- Closes the lower back of a robot's trunk and lets out the cooling air.
- Datum: middle of the waist's output face; x forward, y left, z up, in mm.
- It meets the belly cover at x = −27, and the upper back cover along a seam that rises from about z = 75 in the middle of the back to about 78 at the belly cover. The trunk's half width at the belly seam grows from 64 at z = 0 to about 110 there.
- Back frame: M3 threads in its rear face, x = −69, at y ±38, z 22.
- The belly cover has M3 inserts facing back, at x = 8, y ±74, z 32. This cover also has to hold the belly cover on.
- The trunk's base, 68 wide, passes through the floor; its back edge is at x = −64.
- A fan duct ends inside. It widens from ±45 at z 29.5 to ±62 at z 60, and goes on up to z 82.
- Removed from behind for service; 400 a year.

A large, curved skin with bosses and a vent suits injection moulding; PC-ABS with 3 mm walls stands falls and takes paint.

Everything is laid out along x, so that the mould opens straight back: the slots, the screw wells and the drafted flanks. Two short bosses stand on the frame and hold the cover itself. Two long ones run 35 mm past the seam to the belly cover's inserts and draw that cover on, so its front shows no screws. All four heads lie deep in 7 mm wells.

The vent fills most of the area behind the duct with slanting slots, about 3 mm wide at 6 mm pitch, too narrow for a finger. A notch in the floor, 69 mm wide at the back and slightly wider toward the seam, leaves at least 0.5 mm on each side of the trunk's base.

The part in build123d (millimetres):

```python
"""Loin cover."""

import math
from bisect import bisect
from collections import defaultdict, namedtuple
from functools import cache, partial
from itertools import accumulate
from build123d import *

def two(**sizes):
    """Two sets of sizes with the same names."""
    return [namedtuple("Sizes", sizes)(*column) for column in zip(*sizes.values())]


TRUNK_AXES = {
    "waist": ("pelvis", "torso", (0, 0, 142), (0, 0), "Z", (-230, 90)),
    "neck": ("torso", "head", (-18, 0, 296), (0, 0), "Z", (-35, 35)),
}
HIP_SLANT, ARM_SLANT, TWIST_SLANT = 15, 4, 12
LIMB_AXES = {
    "hip pitch": ("pelvis", "hip barrel", (0, 76, 0), (-HIP_SLANT, 0), "Y", (-180, 140)),
    "hip roll": ("hip barrel", "hip fork", (0, 51, 0), (HIP_SLANT, 0), "X", (-29, 134)),
    "hip yaw": ("hip fork", "thigh", (17, 0, -86), (0, 0), "Z", (-90, 230)),
    "knee": ("thigh", "shin", (-26, 0, -237), (0, 0), "Y", (-30, 137)),
    "ankle pitch": ("shin", "ankle cross", (-27, 0, -363), (0, 0), "Y", (-39, 41)),
    "ankle roll": ("ankle cross", "foot", (0, 0, -15), (0, 0), "X", (-15, 15)),
    "shoulder pitch": ("torso", "shoulder barrel", (-27, 129, 215), (ARM_SLANT, 0), "Y", (-170, 160)),
    "shoulder roll": ("shoulder barrel", "shoulder fork", (0, 65, -25), (0, 0), "X", (-35, 135)),
    "arm yaw": ("shoulder fork", "upper arm", (0, 13, -71), (0, 0), "Z", (-150, 150)),
    "elbow": ("upper arm", "elbow link", (0, 0, -105), (0, 0), "Y", (-126, 42)),
    "forearm twist": ("elbow link", "forearm", (14, 0, -155), (0, -TWIST_SLANT), "Z", (-150, 150)),
}
OFFSET = {name: Vector(axis[2]) for name, axis in (TRUNK_AXES | LIMB_AXES).items()}
SEAM = 0.25  # each side of a seam
DRAFT = 1
SHUT_OFF = 3
CLEARANCE = {2: 2.2, 3: 3.4, 4: 4.5, 5: 5.5, 6: 6.6}
SCREW_WELL, WELL_BOSS = 7, 11  # in the back covers
TORSO_TIE_X = 8
LARGE, SMALL = two(
    name=("Large", "Small"), outside=(82, 60), head=(82, 60), face=(-5, -4.5), land=(-66, -58), drop=(0, 0),  # land: the rear cap's outer face
    bolt=(4, 3), bolts=(12, 6), bolt_circle=(74.5, 53.5), pilot=(62, 42), lock_thread=(67, 47),
    flange=(56, 36), screw=(5, 4), screw_circle=(39, 23), screw_start=(0, 90), web=(5, 4), mouth=(20, 14),
    dowel=(4, 3), dowel_circle=(46, 29), dowel_angles=((210, 330), (0, 180)),
    roller=((50, 66, 8), (30, 46, 8)), roller_top=(-9.5, -8.5), shoulder=(61, 41),  # the 30 mm bore is made to order
    gear_module=(0.9, 0.7), ring=(76, 55), ring_top=(-20, -18.5), ring_pins=(4, 2), ring_pin=(6, 4), planet_angles=((30, 150, 270), (60, 180, 300)),
    cage=(59, 39.5), cage_circle=(36, 22), cage_screw=((5, 10), (4, 8)), stud=(6, 4), planet_pin=(8, 5),
    second_stage=((-29.5, -21), (-25.5, -19.5)), first_stage=((-36.2, -33.2), (-32, -29.2)),
    shield=(-36.5, -32.4), ball=((15, 24, 5), (12, 21, 5)), sun_sleeve=(12, 9.5), tube=(9, 7), tube_ball=((9, 14, 3), (7, 11, 3)),
    stator=(78, 56), air_gap=(60, 40), rotor_bore=(50, 34), stack=((-59.5, -40.5), (-51.5, -36.5)),
    driver=(72, 55), driver_screws=(((64, 30), (64, 150), (56, 237), (56, 303)), ((49, 70), (49, 210), (49, 330))), socket_mouth=(10.5, 4.5),
    pin_circle=(66, 50), phase_angles=((204, 270, 336), (241, 270, 299)), phase_pin=(2, 1.3), pin_hole=(6, 4.8),
    rated=(45, 16), peak=(145, 50), rpm=(256, 336),
)


def blend(module, other, *names, **sizes):
    """A module that takes the named sizes from the other one."""
    return module._replace(**{name: getattr(other, name) for name in names}, **sizes)


WAIST = blend(LARGE, SMALL, "screw", "screw_circle", "screw_start", "web", "mouth", "dowel", "dowel_circle", "dowel_angles", "rated", "peak", "rpm", name="Waist", stack=(-50.5, -40.5))
COVER = 3
TORSO_ROWS = [(-1, -74, 64, -64, 64, 3.1, 2.6), (14, -86, 73, -80, 80, 3, 2.5), (50, -104, 82, -100, 100, 2.9, 2.6), (90, -113, 88, -114, 114, 2.85, 2.6),
              (135, -117, 92, -123, 123, 3.05, 2.7), (175, -117, 90, -134, 134, 3.25, 2.9), (212, -114, 75, -136.5, 136.5, 3.7, 3.2), (240, -108, 52, -134, 134, 3.3, 3),
              (263, -100, 24, -119, 119, 2.5, 3), (278, -90, 6, -92, 92, 2.1, 2.7), (288, -78, -2, -60, 60, 2, 2.6)]
FLANK = Plane((0, 0, 0), x_dir=(0.74, 0.67, 0), z_dir=(0.67, -0.74, -0.2))  # across the crease under each side of the chest
FLANK_CREASE = [(135, 160), (102, 122), (109, 58), (135, 58)]
TORSO_HALF, ARM_RING, TORSO_SEAM = 138, 88, OFFSET["shoulder pitch"].X
BELLY_LINE = [(130, 69), (97, 73), (66, 75), (38, 117), (26, 131)]
BELLY_PLATE = [(52, [(42, 54), (52, 3)]), (72, [(28, 42), (38, 6)])]
TORSO_CORNER = 1.6  # radius in the inside corners of the trunk's covers and of the collar
DOOR = [(56, 254), (66, 240), (66, 135), (52, 96)]
TORSO_TIES = [(116, 168), (105, 104), (74, 32)]  # screws from the back covers into the front ones
TORSO_MOUNTS = [(106, 247), (88, 263), (78, 150), (38, 22)]  # screws from the back covers into the cage
CAGE_BACK = -64
CAGE_PLATE = 5
X, Y, Z = Vector(1, 0, 0), Vector(0, 1, 0), Vector(0, 0, 1)
CUT, KEEP = Mode.SUBTRACT, Mode.INTERSECT
TAPER = math.tan(math.radians(DRAFT))
FLANK_LEAN = 2 * TAPER


def both_sides(points):
    """A closed outline from its half, mirrored in the first coordinate."""
    return [*points, *((-u, v) for u, v in reversed(points))]


def both_flanks(points):
    """A closed outline from its half, mirrored in the second coordinate."""
    return [*points, *((u, -v) for u, v in reversed(points))]


def outline(points, plane=Plane.XY, radius=0):
    """A polygon on the plane, facing as the plane does, with rounded corners."""
    turn = sum(a[0] * b[1] - a[1] * b[0] for a, b in zip(points, [*points[1:], points[0]]))
    face = Face(Wire.make_polygon(points if turn > 0 else points[::-1]))
    return plane * (face.fillet_2d(radius, face.vertices()) if radius else face)


def grown(points, by):
    """The polygon with each side moved outward."""
    ring = [Vector(*p) for p in points]
    hand = math.copysign(1, sum(a.cross(b).Z for a, b in zip(ring, ring[1:] + ring[:1])))
    normals = [(b - a).normalized().cross(Z) * hand for a, b in zip(ring, ring[1:] + ring[:1])]
    return [tuple(p + (m + n) * (by / (1 + m.dot(n))))[:2] for p, m, n in zip(ring, normals[-1:] + normals, normals)]


def post(start, end, diameter):
    start, end = Vector(start), Vector(end)
    return Solid.make_cylinder(diameter / 2, (end - start).length, Plane(start, z_dir=end - start))


def cone(start, end, diameter, taper=TAPER):
    """A post that widens from its start by the draft."""
    start, end = Vector(start), Vector(end)
    length = (end - start).length
    return Solid.make_cone(diameter / 2, diameter / 2 + length * taper, length, Plane(start, z_dir=end - start))


def flared(points, plane, length, radius=0, angle=DRAFT):
    """An outline on the plane, extruded with sides that lean outward."""
    spread = abs(length) * math.tan(math.radians(angle))
    return faceted(outline(points, plane, radius), outline(grown(points, spread), plane.offset(length), radius and radius + spread))


def smooth(fine, *ways):
    """A spline through 13 evenly spaced points of a fine polyline; it starts and ends along the ways."""
    run = [0, *accumulate((b - a).length for a, b in zip(fine, fine[1:]))]
    spots = [(bisect(run, s := run[-1] * k / 12) - 1, s) for k in range(1, 12)]
    points = [fine[0], *(fine[i] + (fine[i + 1] - fine[i]) * ((s - run[i]) / (run[i + 1] - run[i])) for i, s in spots), fine[-1]]
    return Edge.make_spline(points, [way * (run[-1] / 12) for way in ways], parameters=list(range(13)), scale=False)


def half_superellipse(first, second):
    """From (1, 0) over (0, 1) to (-1, 0), with a fullness for each quarter."""
    turns = [(k * math.pi / 200, 2 / (first if k < 100 else second)) for k in range(201)]
    return [(math.copysign(abs(math.cos(t)) ** power, math.cos(t)), round(math.sin(t), 12) ** power) for t, power in turns]


def cross_section(z, x0, x1, y0, y1, front, back):
    """A superellipse at height z, as two splines that meet at front and back."""
    centre = Vector((x0 + x1) / 2, (y0 + y1) / 2, z)
    return Wire([smooth([centre + (u * (x1 - x0) / 2, way * v * (y1 - y0) / 2) for u, v in half_superellipse(front, back)], Y * way, -Y * way) for way in (1, -1)])


def cover_line(seam, way, z, x0, x1, _, half, front, back):
    """The points of a section before (1) or behind (-1) the seam, from which its flanks fall away with draft."""
    depth, full = (x1 - seam, front) if way > 0 else (seam - x0, back)
    return [Vector(seam + way * depth * v, u * (half - depth * v * FLANK_LEAN), z) for u, v in half_superellipse(full, full)]


def cover_section(seam, way, *row):
    fine = cover_line(seam, way, *row)
    return Wire([smooth(fine, Vector(way, -FLANK_LEAN), Vector(-way, -FLANK_LEAN)), Edge.make_line(fine[-1], fine[0])])


def even(rows, count):
    """Rows at even steps, on curves that pass through the given ones and never overshoot them."""
    spans = [math.hypot(b[0] - a[0], max(abs(v - u) for u, v in zip(a[1:5], b[1:5]))) for a, b in zip(rows, rows[1:])]
    rates = [[(v - u) / h for u, v in zip(a, b)] for a, b, h in zip(rows, rows[1:], spans)]
    slopes = [rates[0], *([2 * p * q / (p + q) if p * q > 0 else 0 for p, q in zip(a, b)] for a, b in zip(rates, rates[1:])), rates[-1]]
    for i in range(count):
        s, k = i * sum(spans) / (count - 1), 0
        while k < len(spans) - 1 and s > spans[k]:
            s, k = s - spans[k], k + 1
        t, h = s / spans[k], spans[k]
        yield [(1 + 2 * t) * (1 - t) ** 2 * a + t * (1 - t) ** 2 * h * p + t * t * (3 - 2 * t) * b + t * t * (t - 1) * h * q
               for a, b, p, q in zip(rows[k], rows[k + 1], slopes[k], slopes[k + 1])]


def sculpted(rows, wall=0, bottom=0, top=0, count=16, section=cross_section):
    """A smooth body through the rows, or the room inside its wall; bottom and top move the ends inward."""
    inner = []
    for k, row in enumerate(rows):
        a, b = rows[max(k - 1, 0)], rows[min(k + 1, len(rows) - 1)]
        slopes = [(b[i] - a[i]) / (b[0] - a[0]) * (-1) ** i for i in range(1, 5)]
        lean = sum(slopes) / 4
        rise = bottom if k == 0 else -top if k == len(rows) - 1 else wall * lean / math.hypot(1, lean)
        inner.append((row[0] + rise, *(row[i] - (-1) ** i * (wall * math.hypot(1, s) - rise * s) for i, s in enumerate(slopes, 1)), row[5], row[-1]))
    return Solid.make_loft([section(*row) for row in even(inner, count)])


def faceted(*sections):
    """A body with flat facets through polygons of as many corners."""
    return Solid.make_loft([face.outer_wire() for face in sections], ruled=True)


def facing(origin, way, up=None):
    """A plane at the origin that looks along the way, with its y toward up."""
    return Plane(origin, x_dir=Vector(up).cross(Vector(way)), z_dir=way) if up else Plane(origin, z_dir=way)


Moulding = namedtuple("Moulding", "body rooms pins", defaults=[()])


def sharp_edges(shape, way, least=30):
    """The shape's outward (1) or inward (-1) corners, at which its faces turn by more than the least angle."""
    sides = defaultdict(list)
    for face in shape.faces():
        for edge in face.edges():
            sides[edge].append((face.normal_at(edge @ 0.5), edge % 0.5))
    turns = {edge: math.copysign(a.get_angle(b), a.cross(b).dot(along)) for edge, ((a, along), *others) in sides.items() for b, _ in others}
    return ShapeList(edge for edge, turn in turns.items() if way * turn > least)


def inside_corners(shape, wall, parting):
    """A moulding's inside corners beyond the parting: the inward edges of its body or, with a wall, the outward edges of its room."""
    return sharp_edges(shape, 1 if wall else -1).filter_by(lambda edge: parting.to_local_coords(edge @ 0.5).Z > 0.1)


def drum(centre, profile):
    """A body of revolution about Y; the profile is (r, y) from one end to the other."""
    face = outline([(0, profile[0][1]), *profile, (0, profile[-1][1])])
    return Solid.revolve(face, 360, Axis.Y).rotate(Axis.Y, 70).translate(centre)


def left_and_right(spots):
    return [(way * y, z) for y, z in spots for way in (1, -1)]


def screw_wells(spots, seat):
    """Deep holes from behind, down to heads that bear at x = seat."""
    return [hole for y, z in spots for hole in (cone((seat, y, z), (seat - 125, y, z), SCREW_WELL), post((seat - 1, y, z), (seat + COVER + 1, y, z), CLEARANCE[3]))]


def bosses(spots, x, way, diameter=WELL_BOSS):
    """Screw bosses that stand on the front (1) or back (-1) wall and end at x."""
    return [cone((x, y, z), (x + way * 125, y, z), diameter) for y, z in spots]


def back_shell(skin, hollow, ties, seam, tip, mounts, frame, openings):
    """A back cover: screws in deep bosses hold it to the frame, and draw the front cover onto it."""
    with BuildPart() as body:
        add(skin)
        add([cone((tip, y, z), (seam, y, z), WELL_BOSS) for y, z in ties])
        add([*screw_wells(ties, tip - COVER), *screw_wells(mounts, frame - COVER)], mode=CUT)
    return Moulding(body.part, [hollow - bosses(ties, tip, -1) - bosses(mounts, frame, -1), *openings], screw_wells(ties, tip - COVER)[::2])


@cache
def torso_loft(way, wall=0):
    return sculpted(TORSO_ROWS, wall, bottom=wall - 0.5, top=wall, count=26, section=partial(cover_section, TORSO_SEAM, way))


@cache
def torso_skin(way, wall=0):
    """The front (1) or back (-1) of the trunk: shoulder rings, and the creases and the plate under the vent or the surround of the battery door."""
    ring, reach, seam = ARM_RING / 2 - wall, TORSO_HALF - wall, facing(X * TORSO_SEAM, X * way)
    with BuildPart() as skin:
        add(drum((TORSO_SEAM, 0, OFFSET["shoulder pitch"].Z), both_flanks([(ring - 14, reach + 1.5), (ring - 4, reach), (ring, reach - 5)])))
        if wall:
            fillet(sharp_edges(skin.part, 1), COVER)
        split(bisect_by=seam)
        add(torso_loft(way, wall))
        split(bisect_by=facing((TORSO_SEAM, 0, TORSO_ROWS[0][0] + wall), (-way * TAPER, 0, 1)))
        split(bisect_by=facing((TORSO_SEAM, 0, TORSO_ROWS[-1][0] - wall - 0.2), (-way * TAPER, 0, -1)))
        if way > 0:
            crease = Solid.extrude(outline(grown(FLANK_CREASE, wall), FLANK.offset(-90), wall + COVER / 2), FLANK.z_dir * 180)
            add([crease, crease.mirror(Plane.XZ)], mode=CUT)
            add(faceted(*(outline(grown(both_sides(points), -wall), Plane((x - wall, 0, 0), x_dir=Y, z_dir=(1, 0, -0.28)), 4) for x, points in BELLY_PLATE)))
        else:
            add(faceted(*(outline(grown(both_sides(DOOR), by - wall), Plane.YZ.offset(x + wall), 8) for x, by in ((-80, 11), (-120, 5)))))
        fillet(inside_corners(skin.part, wall, seam).filter_by(lambda edge: edge.length > COVER), TORSO_CORNER)
    return skin.part


def vent(bounds, x0, x1, lean):
    """Slanted slots that fill a trapezium (half width at the top, top, half width at the bottom, bottom)."""
    wide, top, narrow, bottom = bounds
    slots = []
    for k in range(-12, 13):
        run = [(6 * k + lean * (z - (top + bottom) / 2), z) for z in range(bottom, top + 1)]
        run = [(y, z) for y, z in run if abs(y) <= narrow + (wide - narrow) * (z - bottom) / (top - bottom)]
        if len(run) > 6:
            (ya, za), (yb, zb) = run[0], run[-1]
            slots.append(flared([(ya - 1, za), (ya + 1, za), (yb + 1, zb), (yb - 1, zb)], Plane.YZ.offset(x0), x1 - x0))
    return slots


def waist_opening(way):
    edge = WAIST.flange / 2 + 1 if way > 0 else CAGE_BACK - 1
    return flared(both_sides([(34.5, 5), (34.5, -4)]), Plane.YZ.offset(edge), TORSO_SEAM - edge - way, angle=SHUT_OFF)


def belly_zone(way, by):
    """All below the line between olive and dark covers, at the front (1) or back (-1)."""
    line = BELLY_LINE if way > 0 else BELLY_LINE[:2]
    return flared(grown(both_sides([(line[0][0], -8), *line]), by), Plane.YZ.offset(TORSO_SEAM + way * 125), -way * 126, angle=SHUT_OFF)


def loin_cover():
    ties, mounts, frame = left_and_right(TORSO_TIES[2:]), left_and_right(TORSO_MOUNTS[3:]), CAGE_BACK - CAGE_PLATE
    with BuildPart() as body:
        add(torso_skin(-1))
        add(belly_zone(-1, -SEAM), mode=KEEP)
        add(vent((58, 68, 42, 33), -76, -120, 0.6), mode=CUT)
    return back_shell(body.part, torso_skin(-1, COVER), ties, TORSO_SEAM, TORSO_TIE_X, mounts, frame, [waist_opening(-1)])


moulding = loin_cover()

with BuildPart() as part:
    add(moulding.body)
    for room in moulding.rooms:
        add(room, mode=CUT)

result = part.part
```
